A model warship's foredeck opens here for trimming and for work on the first gun. The cover also carries that gun's turret ring.
- Positions: x from the centre line, y aft from the stem.
- The opening runs from y = 334 to 490 mm, where the next hatch begins. It is 125.6 mm wide forward and 160.1 mm aft, with slightly bowed sides. The deck round it is flat and 3 mm thick, and the cover lies flush on a ledge.
- Threaded inserts for M3 countersunk screws, heads 6.7 mm across, lie at x = ±55, y = 346 and x = ±70, y = 480.
- The ring is 95 mm across. Its spigot, 84 mm across and 2.8 mm long, enters the cover at y = 424.
- Spray, and stray 4.5 mm balls.
- Two are needed a year.

I cut the cover from 3 mm plywood, the thickness of the deck, so it lies flush on its ledge and takes the ring's 2.8 mm spigot without letting it through. A laser follows the bowed sides without a template.

The outline stands 0.4 mm inside the opening all round, room for paint and swollen wood. The hole for the ring is 84.2 mm, an easy fit for gluing. About 31 mm of plywood is left on each side of it, and the ring's flange covers its edge.

The four screw holes are 3.4 mm, countersunk to 6.8 mm so that the heads sink flush. They lie at least 8 mm from the edges, over the ledge. Drilling and countersinking follow the laser, since it can't cut the cone.

The part in CadQuery (millimetres):

```python
"""Fore hatch."""

from math import sqrt
import cadquery as cq

PORT, STARBOARD = 1, -1
SIDES = (PORT, STARBOARD)
BEAM = 228
DECK_Z, CREASE_Z = 118, 92
TUMBLEHOME = 0.07
ENTRY_R = 3260  # waterline radius at the crease
DECK_ENTRY_R = 4090  # with it the entry meets the bow's flare at every height
THIN_PLY = 3
RIB_PITCH, FIRST_RIB = 58, 154
MID_Y = FIRST_RIB + 12 * RIB_PITCH
DECK_RIM = 16
HATCH_GAP = 0.4
FORE_HATCH = (334, 490)
HATCH_SCREWS = {FORE_HATCH: [346, 480]}
SCREW_IN = 9
SEAT_SPIGOT = 84
A_Y = 424
CLEAR = 3.4


def waterline(z, inset=0):
    """The port side's entry at height z above the crease: an arc as centre x, centre y, radius."""
    half = BEAM / 2 - TUMBLEHOME * (z - CREASE_Z)
    entry = ENTRY_R + (DECK_ENTRY_R - ENTRY_R) * (z - CREASE_Z) / (DECK_Z - CREASE_Z)
    return half - entry, MID_Y, entry - inset


def hatch_half(y, inset=DECK_RIM):
    cx, cy, r = waterline(DECK_Z - THIN_PLY, inset)
    return cx + sqrt(r ** 2 - (y - cy) ** 2)


def hatch_screws(hatch):
    return [(side * round(hatch_half(y, DECK_RIM + SCREW_IN)), y) for y in HATCH_SCREWS[hatch] for side in SIDES]


def plan(width, y0, y1):
    """An outline about the centre line, whose sides are arcs through width(y) from y0 to y1."""
    mid = (y0 + y1) / 2
    return (
        cq.Workplane("XY")
        .moveTo(width(y0), y0)
        .threePointArc((width(mid), mid), (width(y1), y1))
        .lineTo(-width(y1), y1)
        .threePointArc((-width(mid), mid), (-width(y0), y0))
        .close()
    )


span = FORE_HATCH

plate = (
    plan(lambda y: hatch_half(y, DECK_RIM + HATCH_GAP), span[0] + HATCH_GAP, span[1] - HATCH_GAP)
    .moveTo(0, A_Y)
    .circle((SEAT_SPIGOT + 0.2) / 2)
    .extrude(THIN_PLY)
    .faces(">Z")
    .workplane(origin=(0, 0, 0))
    .pushPoints(hatch_screws(span))
    .cskHole(CLEAR, 2 * 3.4, 90)
)

result = plate
```
